The last and most heavily loaded pinion of a small servo carries 0.31 N·m at stall, at up to 405 rpm, on a fixed hardened 2 mm pin in grease. Heights count from the gear below it on the same pin: a fixed bush closes the space at 6.0 mm, an aluminium output wheel (34 teeth, module 0.5, shift −0.5) stands 11.4 mm away from −0.6 to 3.6 mm and turns 34/12 times slower, and a bronze wheel with a 5.5 mm bore, 2.0 mm thick, must be carried from 3.9 to 5.9 mm and drives the pinion. A 9.5 mm hub turns 8.8 mm away on the other side; plan for 50,000 a year.

Twelve teeth follow from the ratio. A shift of +0.3 just avoids undercut and leaves 1.5 mm of steel between the 5.05 mm roots and the bore.

The teeth are hobbed from end to end. Over the top 2.0 mm they are then turned down to stubs of 5.53 mm, and the bronze wheel is pressed onto these lands, 0.03 mm tight. A separate round seat would have to be smaller than the roots to let the hob run out. The stubs give a larger seat, and the full teeth below form a shoulder 0.9 mm deep.

The tooth force is 0.31 / 0.003 = 103 N at stall. Over 3.55 mm of common face that makes about 190 MPa at the roots, with a form factor of 0.3. Case-hardened 16MnCr5 takes this easily and resists wear on flanks and bore.

At 5.85 mm long, the pinion has 0.15 mm of end play: 0.05 mm for the grease below it and 0.1 mm under the bush. Its 7.3 mm tips pass the neighbouring hub by 0.4 mm.

CAD program (build123d, mm):

```python
"""Third pinion. Its underside is z = 0, and runs 0.05 mm above the gear below it, on grease. The z in each Gear is its height in the servo's case, and is not used here."""

import math
from collections import namedtuple
from build123d import *

LEAD_IN, EDGE_BREAK = 0.3, 0.15  # the chamfer that guides a fit together, and the one on its mate
Gear = namedtuple("Gear", "teeth module shift thinning face z")
PRESSURE_ANGLE = 20
THIRD_WHEEL = Gear(28, 0.4, -0.1, 0.01, 2.0, 34.35)
THIRD_PINION = Gear(12, 0.5, 0.3, 0.03, 5.85, 30.5)
PIN_BORE = 2.02
PRESS = 0.03  # each pinion over the bore of its wheel
THIRD_BORE = 5.5
UP = 1


def tip_d(gear):
    return gear.module * (gear.teeth + 2 + 2 * gear.shift)


def root_d(gear):
    return gear.module * (gear.teeth - 2.5 + 2 * gear.shift)


def polar(r, angle):
    return r * math.cos(angle), r * math.sin(angle)


def teeth(gear):
    """The outline of a spur gear, with one tooth on +x."""
    angle = math.radians(PRESSURE_ANGLE)
    tip, root, base = tip_d(gear) / 2, root_d(gear) / 2, gear.module * gear.teeth / 2 * math.cos(angle)
    thick = gear.module * (math.pi / 2 + 2 * gear.shift * math.tan(angle)) - gear.thinning
    involute = lambda a: math.tan(a) - a
    half = lambda r: thick / (gear.module * gear.teeth) + involute(angle) - involute(math.acos(min(base / r, 1)))
    foot = root + 0.25 * gear.module  # the root is rounded below this
    radii = [foot + (tip - foot) * k / 4 for k in range(5)]
    pitch = 2 * math.pi / gear.teeth
    with BuildSketch() as sketch:
        with BuildLine():
            for k in range(gear.teeth):
                mid = k * pitch
                Spline([polar(r, mid - half(r)) for r in radii])
                ThreePointArc([polar(tip, mid + a) for a in (-half(tip), 0, half(tip))])
                Spline([polar(r, mid + half(r)) for r in reversed(radii)])
                ThreePointArc(polar(foot, mid + half(foot)), polar(root, mid + pitch / 2), polar(foot, mid + pitch - half(foot)))
        make_face()
    return sketch.sketch


def turned(*points):
    """The half section of a turned shape, from (diameter, z) points."""
    with BuildSketch(Plane.XZ) as sketch:
        with BuildLine():
            Polyline([(d / 2, z) for d, z in points], close=True)
        make_face()
    return sketch.sketch


def sink(section, x=0, y=0):
    """Cuts a round hole of that half section about an upright axis."""
    return revolve(Pos(x, y) * section, Axis((x, y, 0), (0, 0, 1)), mode=Mode.SUBTRACT)


def pin_bore(bottom, top):
    """The half section of a pinion's running bore, which goes onto its pin from above."""
    return turned((0, bottom), (PIN_BORE + 2 * LEAD_IN, bottom), (PIN_BORE, bottom + LEAD_IN),
                  (PIN_BORE, top - EDGE_BREAK), (PIN_BORE + 2 * EDGE_BREAK, top), (0, top))


gear = THIRD_PINION
wheel_bore = THIRD_BORE
seat_l = THIRD_WHEEL.face
way = UP

end, seat_d, over = gear.face if way == UP else 0, wheel_bore + PRESS, tip_d(gear) + 1
step = end - way * seat_l
with BuildPart() as pinion:
    extrude(teeth(gear), gear.face)
    sink(turned((seat_d, step), (over, step), (over, end), (seat_d - 2 * LEAD_IN, end), (seat_d, end - way * LEAD_IN)))
    sink(pin_bore(0, gear.face))

result = pinion.part
```
